- Sits on a picking robot's moving plate. It leads vacuum from a hose into a hollow, spring-loaded stem, and holds the spring's upper end.
- Datum: the plate's top face, and the stem's axis.
- Below: a guide sleeve with an M12 x 1 outside thread stands 6 mm above the datum. Screwed to this part, it clamps the 10 mm plate between them.
- Stem head: 10 mm diameter, 6 to 7.5 mm above the datum at rest, rising 4 mm.
- Spring: 9 mm outside, on the stem head, 9.5 mm long at rest. It pushes with about 10 N at full stroke.
- Above: a push-in fitting with an M5 thread 3.5 mm long and a 10 mm hexagon.
- Vacuum 0.6 bar. Stay within 25 mm of the axis, clear of the wrist joints.
- 150 a year.

One milled block of 6061-T6 serves as nut, spring housing and hose port. It is 20 mm square with 2 mm corner chamfers, so a spanner holds it while the sleeve is tightened.

From below, an 11 mm chamber gives the stem's 10 mm head half a millimetre all round. It is 17 mm deep: 7.5 mm to the top of the head, and 9.5 mm for the spring. At full stroke the spring still has 5.5 mm.

The M12 x 1 thread at the chamber's mouth runs 8 mm deep for a sleeve that stands 6 mm high. The block therefore seats on the plate before the thread ends. 4 mm of wall remain round it.

The roof is 5 mm thick, enough for the fitting's 3.5 mm of M5 thread, and makes the height 22 mm. The port lies on the axis, straight above the hollow stem.

CAD program (build123d, mm):

```python
"""Tool block."""

import math
from build123d import *

UP = (0, 0, 1)
DOWN = (0, 0, -1)
UNDER_Z = (Align.CENTER, Align.CENTER, Align.MAX)
TOOL_W, TOOL_H, CHAMBER_D, CHAMBER_H = 20, 22, 11, 17
SLEEVE_THREAD = 12
SLEEVE_UP = 6


def polar(r, angle):
    return r * math.cos(math.radians(angle)), r * math.sin(math.radians(angle))


def turned(point, angle):
    x, y = point
    c, s = polar(1, angle)
    return x * c - y * s, x * s + y * c


def outline(corners):
    """A face from its corners (x, y); a third number rounds that corner."""
    points, ends, edges = [Vector(c[0], c[1]) for c in corners], [], []
    for i, corner in enumerate(corners):
        p = points[i]
        if len(corner) == 2:
            ends.append((p, p))
            continue
        a, b = (points[i - 1] - p).normalized(), (points[(i + 1) % len(points)] - p).normalized()
        half, r = math.radians(a.get_angle(b)) / 2, corner[2]
        ends.append((p + a * (r / math.tan(half)), p + b * (r / math.tan(half))))
        edges.append(Edge.make_three_point_arc(ends[i][0], p + (a + b).normalized() * (r / math.sin(half) - r), ends[i][1]))
    edges += [Edge.make_line(ends[i - 1][1], ends[i][0]) for i in range(len(ends)) if (ends[i - 1][1] - ends[i][0]).length > 1e-6]
    face = Face(Wire(edges))
    return face if face.normal_at().Z > 0 else -face


def holes(points, face, d, depth):
    """Holes that start at points on a face that looks toward face."""
    with Locations(*[Plane(p, z_dir=face) for p in points]):
        Cylinder(d / 2, depth, align=UNDER_Z, mode=Mode.SUBTRACT)


with BuildPart() as part:
    w, c = TOOL_W / 2, 2
    extrude(outline([turned(p, 90 * i) for i in range(4) for p in ((w, c - w), (w, w - c))]), TOOL_H)
    holes([(0, 0, 0)], DOWN, CHAMBER_D, CHAMBER_H)
    holes([(0, 0, 0)], DOWN, SLEEVE_THREAD, SLEEVE_UP + 2)
    holes([(0, 0, TOOL_H)], UP, 5, TOOL_H - CHAMBER_H)  # M5 port

result = part.part
```
